This is the floor plate of a small two-wheeled teaching robot that children screw together. Datum: the plate's middle, x forward.

- Three clamp blocks grip the front edge of a 1.6 mm sheet. Their 2.1 mm pegs enter at x = 44, y = ±4, ±12 and ±20. Their stops allow at most 3.25 mm of sheet beyond the pegs.
- Two gearmotors stand on top from x = -39 to 7. Each reaches from the middle to y = 44 and is flat underneath as far as y = 30. Their 2.2 mm screws come from below at x = -20, y = ±12 and ±20.
- A servo is held by M2 screws at x = 20 and 28, y = ±12.
- The wheels leave 86 mm between them.
- Worst load: 15 N upward at the front pegs, from a hand on the robot's back.
- Other kit parts have 2.3 mm holes on a 4 mm grid.
- 10,000 a year, at low tooling cost.

Every neighbour wants a hole in a flat sheet, so the plate is bare FR4 laminate, drilled and routed. It needs no mould, and 1.6 mm is a stock thickness that suits the blocks.

All the fixing points fall on every second line of the 4 mm grid. I drill only those: 12 rows of 8, or 96 holes of 2.3 mm, where a full grid would take 345.

The outline is 93 × 61 mm. The edge lies 2.5 mm beyond the last holes, inside the blocks' 3.25 mm. The width supports the gearmotors as far as their undersides are flat.

Ahead of the gearmotors the plate is a cantilever. Its weakest section is the hole row at x = 12, where 61 - 8 × 2.3 = 42.6 mm of width remain. There 15 N × 32 mm gives 480 N mm, on a section modulus of 18 mm³: 26 N/mm², a small part of what the laminate bears.

The part in CadQuery (millimetres):

```python
"""Base frame."""

import cadquery as cq

GRID = 4
FRAME_T = 1.6
FRAME_HOLE = 2.3
DECK_EDGE = 2.5  # last hole to edge
FRAME_R = 1.2
BASE_COLUMNS, BASE_ROWS = 8, 12  # on every second grid line

rows = 2 * (BASE_ROWS - 1)
columns = 2 * (BASE_COLUMNS - 1)

result = (
    cq.Workplane("XY")
    .box(
        rows * GRID + 2 * DECK_EDGE,
        columns * GRID + 2 * DECK_EDGE,
        FRAME_T,
        centered=(True, True, False),
    )
    .edges("|Z")
    .fillet(FRAME_R)
    .faces(">Z")
    .workplane()
    .rarray(2 * GRID, 2 * GRID, BASE_ROWS, BASE_COLUMNS)
    .hole(FRAME_HOLE)
)
```
